- Job: the upper half of the cage round a toy quadcopter. It keeps fingers off four rotors and lets their air in.
- Datum: the toy's centre line, and z = 0 at its feet.
- Frame below: the rim's flat top is at z 31.5, outer radius 54.4. Four 1.4 mm thread-forming screws rise through lugs on it, 3.4 mm across at the top, at radius 54.1, at 45, 135, 225 and 315 degrees, up to z 34.6.
- Four tongues on the frame, at 0, 90, 180 and 270 degrees, reach z 32.7. Their outer faces are at radius 53.5, each 5.6 mm wide. They centre this part.
- Rotors: 36 mm across, axes at radius 32.5 on the diagonals, top at z 32.4.
- An 8.6 mm finger probe must not pass.
- Load: the 42 g toy falls 1 m onto it.
- Each gram costs lift. The maker's thinnest wall at this size is 1.0 mm.
- 300,000 a year.

Air wants big openings and the probe wants small ones, so I draw a lattice: five rings 1.9 mm wide, four ribs of 3.2 mm to the screws and four of 2.2 mm between them. The widest window is 7.9 mm across in plan and drops 2.9 mm from edge to edge, so it passes √(7.9² + 2.9²) = 8.4 mm.

It is injection moulded in ABS, which is tough enough to try at 0.41 J and lighter than polycarbonate. The gate sits at the crown, so all four quarters fill alike. The wall is 1.35 mm there and about 1 mm down the slope. A web 1.2 mm wide stiffens each rib from below, and those of the wide ribs run into the screw bosses. These are 3.1 mm across, which leaves 1 mm round a 1.1 mm pilot.

Where the tongues bear, the skirt thickens to 1.3 mm, with 0.2 mm of play. The skirt also has eight low notches, and a short hollow post hangs under the crown.

The model, in CadQuery:

```python
"""Dome."""

from math import cos, radians, sin, tan
import cadquery as cq

DRAFT = 1.0
DIAGONALS = (45, 135, 225, 315)  # motors, lugs and wide ribs
SEAM = 31.5  # the dome sits here
PILOT_D = 1.1
PILOT_DEPTH, LEAD_IN = 3.6, 0.3
DOME_R, HEIGHT, BRIM_CORNER = 55, 57.5, 1.8
DOME_WALL, SKIRT_WALL = 1.0, 1.1
SEAT_WALL, SEAT_W = 1.3, 10  # the skirt is thicker where the frame's tongues bear
DOME_LINE = [(0, HEIGHT), (15, HEIGHT), (37, 49.4), (DOME_R, 37.4)]  # control points, from the crown to the brim
DOME_DEPTHS = (1.35, 1.15, 1.05, 1.2)  # the inside lies so many walls below them: thickest at the gate, and even down the slope
CROWN_R, BRIM_R = 4.6, 52.6
RING_RADII, RING_W = (12, 19.3, 26.5, 36, 45.8), 1.9
WIDE_RIB_W, NARROW_RIB_W, WEB_W, WEB_DEPTH = 3.2, 2.2, 1.2, 0.4
WINDOW_CORNER = 0.5
NOTCH_ANGLE, NOTCH_H, NOTCH_CORNER = 22.5, 2.9, 0.8
POST_D, POST_BORE, POST_END = 3.9, 1.7, 48
DIMPLE_D, DIMPLE_DEPTH = 1.8, 0.2
LUG_R, DOME_LUG_D, DOME_LUG_TOP = 54.1, 3.1, 36.8


def lean(height, angle=DRAFT):
    """How far a drafted wall leans over a height."""
    return height * tan(radians(angle))


def turned(body, angles):
    """Copies of a body, turned about Z."""
    copies = [body.rotate((0, 0, 0), (0, 0, 1), angle).val() for angle in angles]
    return cq.Workplane(obj=cq.Compound.makeCompound(copies))


def cone(bottom_r, top_r, height, base, direction=(0, 0, 1)):
    return cq.Workplane(obj=cq.Solid.makeCone(bottom_r, top_r, height, cq.Vector(*base), cq.Vector(*direction)))


def pilot(depth=PILOT_DEPTH):
    """A blind hole for a thread-forming screw, from z = 0 upward."""
    return (
        cq.Workplane("XZ")
        .polyline([(0, 0), (PILOT_D / 2 + 0.2, 0), (PILOT_D / 2, LEAD_IN), (PILOT_D / 2 - lean(depth, DRAFT / 2), depth), (0, depth)])
        .close()
        .revolve()
    )


def trimmed(line, reached):
    """A dome line's control points from the crown to where reached(point, normal) becomes true, with the point and normal there."""
    low, high = 0.0, 1.0
    while high - low > 1e-10:
        t = (low + high) / 2
        points, start = line, [line[0]]
        while len(points) > 1:
            points = [(r0 + (r1 - r0) * t, z0 + (z1 - z0) * t) for (r0, z0), (r1, z1) in zip(points, points[1:])]
            start.append(points[0])
        (r0, z0), (r1, z1) = start[-2:]
        point, normal = cq.Vector(r1, z1), cq.Vector(z0 - z1, r1 - r0).normalized()
        if reached(point, normal):
            high = t
        else:
            low = t
    return start, point, normal


def dome_body(depth=0.0, skirt=0.0, bottom=SEAM):
    """The dome as a solid, lowered by depth and with its skirt drawn in by skirt."""
    line = [(r, z - depth * share) for (r, z), share in zip(DOME_LINE, DOME_DEPTHS)]
    foot = cq.Vector(DOME_R - skirt + lean(SEAM - bottom), bottom)
    out = cq.Vector(cos(radians(DRAFT)), sin(radians(DRAFT)))  # square to the skirt
    corner = BRIM_CORNER - skirt
    line, point, normal = trimmed(line, lambda p, n: (foot - (p - n * corner)).dot(out) <= corner)
    centre = point - normal * corner
    skirt_top = centre + out * corner
    middle = centre + (out + normal).normalized() * corner
    return (
        cq.Workplane("XZ")
        .moveTo(0, bottom)
        .lineTo(*line[0])
        .bezier(line)
        .threePointArc((middle.x, middle.y), (skirt_top.x, skirt_top.y))
        .lineTo(foot.x, foot.y)
        .close()
        .revolve()
    )


def dome_windows():
    """The openings between ribs and rings, in plan."""
    plan = cq.Sketch().circle(BRIM_R)
    for radius in reversed(RING_RADII):
        plan = plan.circle(radius + RING_W / 2, mode="s").circle(radius - RING_W / 2)
    middle = RING_RADII[0] + DOME_R / 2
    return (
        plan.circle(CROWN_R, mode="s")
        .rect(2 * DOME_R, WIDE_RIB_W, DIAGONALS[0], mode="s")
        .rect(2 * DOME_R, WIDE_RIB_W, DIAGONALS[1], mode="s")
        .push([(middle, 0), (-middle, 0)])
        .rect(DOME_R, NARROW_RIB_W, mode="s")
        .reset()
        .push([(0, middle), (0, -middle)])
        .rect(NARROW_RIB_W, DOME_R, mode="s")
        .reset()
        .clean()
        .vertices()
        .fillet(WINDOW_CORNER)
        .reset()
    )


def skirt_notch():
    """One of the eight notches in the skirt's edge, cut along X."""
    width = 2 * DOME_R * sin(radians(NOTCH_ANGLE / 2))
    return (
        cq.Workplane("YZ", origin=(BRIM_R - 2, 0, SEAM))
        .rect(width, 2 * NOTCH_H)
        .extrude(6)
        .edges("|X")
        .fillet(NOTCH_CORNER)
    )


wide_web = 2 * (LUG_R - DOME_LUG_D / 4)  # the wide ribs' webs run into the bosses
narrow_web = BRIM_R - 0.2 - RING_RADII[0]
web_middle = RING_RADII[0] + narrow_web / 2
web_plan = (
    cq.Sketch()
    .rect(wide_web, WEB_W, DIAGONALS[0])
    .rect(wide_web, WEB_W, DIAGONALS[1])
    .push([(web_middle, 0), (-web_middle, 0)])
    .rect(narrow_web, WEB_W)
    .reset()
    .push([(0, web_middle), (0, -web_middle)])
    .rect(WEB_W, narrow_web)
    .reset()
    .clean()
)
webs = (
    dome_body(DOME_WALL / 2, SKIRT_WALL / 2)
    .cut(dome_body(DOME_WALL + WEB_DEPTH, SKIRT_WALL, SEAM - 1))
    .intersect(cq.Workplane().placeSketch(web_plan).extrude(HEIGHT))
)

boss = cone(DOME_LUG_D / 2 + 0.02, DOME_LUG_D / 2 + lean(10), 10, (LUG_R, 0, SEAM))
bosses = turned(boss, DIAGONALS).intersect(dome_body(DOME_WALL * 0.6, SKIRT_WALL * 0.6))

seat_h = DOME_LINE[-1][1] - SEAM
seat = cq.Workplane(origin=(DOME_R, 0, SEAM)).box(4 * SEAT_WALL, SEAT_W, seat_h + DOME_WALL, centered=(True, True, False))
seats = (
    turned(seat, (0, 90, 180, 270))
    .cut(cone(DOME_R - SEAT_WALL, DOME_R - SEAT_WALL - lean(2 * seat_h), 2 * seat_h, (0, 0, SEAM)))
    .intersect(dome_body(DOME_WALL * 0.6, SKIRT_WALL * 0.6))
)

dome = (
    dome_body()
    .cut(dome_body(DOME_WALL, SKIRT_WALL, SEAM - 1))
    .union(webs)
    .union(bosses)
    .union(seats)
    .cut(turned(skirt_notch(), [NOTCH_ANGLE + 45 * i for i in range(8)]))
)

# The hollow post under the crown
post_h = HEIGHT - DOME_WALL / 2 - POST_END
post = cone(POST_D / 2 - lean(post_h), POST_D / 2, post_h, (0, 0, POST_END)).faces("<Z").edges().fillet(0.4)
bore = cone(POST_BORE / 2, POST_BORE / 2 - lean(post_h - 1), post_h - 1, (0, 0, POST_END))
dome = dome.union(post).cut(bore)

lug_r, lug_h = DOME_LUG_D / 2, DOME_LUG_TOP - SEAM
lug = cone(lug_r, lug_r - lean(lug_h), lug_h, (LUG_R, 0, SEAM)).faces(">Z").edges().fillet(0.6)
dome = dome.union(turned(lug, DIAGONALS)).cut(turned(pilot().translate((LUG_R, 0, SEAM)), DIAGONALS))

dome = dome.cut(cq.Workplane().placeSketch(dome_windows()).extrude(HEIGHT + 1))

_, spot, normal = trimmed(DOME_LINE, lambda p, n: p.x >= RING_RADII[2])
base = spot - normal * DIMPLE_DEPTH
dimple = cone(DIMPLE_D / 2 - 0.2, DIMPLE_D / 2 + 0.4, 3 * DIMPLE_DEPTH, (base.x, 0, base.y), (normal.x, 0, normal.y))
dome = dome.cut(turned(dimple, DIAGONALS))

result = dome
```
